Two laminated cores in our generator, a choke and a transformer, need feet. Each weighs about 60 kg with its coil. One foot runs along the front of the core and one along the back; a single design must serve all four places.

The datum is the middle of the core's underside. The core is 300 mm wide and 100 mm deep.
- Two cross holes of 14 mm lie 125 mm to either side, 25 mm up. M10 bolts pass them in opposite directions. Under each head an insulating sleeve, 13 mm outside, runs through the near foot and the core; its flange, 22 mm across and 2 mm thick, keeps the head off the foot. The nut sits bare on the far foot.
- Four M10 threads carry the unit, level with the underside, at 160 mm to either side and 75 mm to front and back.
- From 50 mm up, the coil overhangs the core's faces.

Bolts and feet must not close an electrical turn round the flux. The air is dry. Yearly need: 120.

A foot here must clamp the sheets, reach out to the M10 threads and stay under the coil. Steel angle 40 x 40 x 4 mm does all three: its upright leg lies on the core and ends 10 mm below the coil, and its flat leg rests on the supports.

The piece is 360 mm long, which leaves 14.5 mm of steel beyond each 11 mm foot hole. These holes lie 25 mm from the core's face. Each takes a quarter of the weight, 147 N, on a lever of 21 mm from the upright leg. Over 40 mm of width that gives 147 x 21 / 107 = 29 MPa, low for S235.

The two holes in the upright leg differ. One is 14 mm for the sleeve, the other 11 mm for the bare bolt. Turned round, the same piece fits the opposite face, so every bolt touches steel only at its nut and no turn closes.

Sawing and drilling stock angle needs no dedicated tool, and zinc plating keeps off rust.

The model, in CadQuery:

```python
"""Core angle.

The origin is the middle of its lower edge on the core's face, 50 mm from the brief's datum; y points away from the core.
"""

import cadquery as cq

BOTH = (-1, 1)

CLEAR = {2.5: 2.9, 3: 3.4, 4: 4.5, 5: 5.5, 6: 6.6, 8: 9, 10: 11, 12: 13.5, 16: 17.5}  # ISO 273, medium
EI_LEG = 50
EI_STACK = 100
EI_ANGLE, EI_ANGLE_T, EI_ANGLE_L, EI_FEET = 40, 4, 360, (320, 150)
EI_HOLE = 14

angle = (
    cq.Workplane("YZ")
    .polyline(
        [
            (0, 0),
            (EI_ANGLE, 0),
            (EI_ANGLE, EI_ANGLE_T),
            (EI_ANGLE_T, EI_ANGLE_T),
            (EI_ANGLE_T, EI_ANGLE),
            (0, EI_ANGLE),
        ]
    )
    .close()
    .extrude(EI_ANGLE_L / 2, both=True)
)

# The upright leg: a sleeve hole at one end, a bolt hole at the other
angle = (
    angle.copyWorkplane(cq.Workplane("XZ"))
    .pushPoints([(2.5 * EI_LEG, EI_LEG / 2)])
    .hole(EI_HOLE, EI_ANGLE_T)
)
angle = (
    angle.copyWorkplane(cq.Workplane("XZ"))
    .pushPoints([(-2.5 * EI_LEG, EI_LEG / 2)])
    .hole(CLEAR[10], EI_ANGLE_T)
)

# The flat leg: holes for the feet
angle = (
    angle.copyWorkplane(cq.Workplane("XY", origin=(0, 0, EI_ANGLE_T)))
    .pushPoints([(s * EI_FEET[0] / 2, (EI_FEET[1] - EI_STACK) / 2) for s in BOTH])
    .hole(CLEAR[10], EI_ANGLE_T)
)

result = angle
```
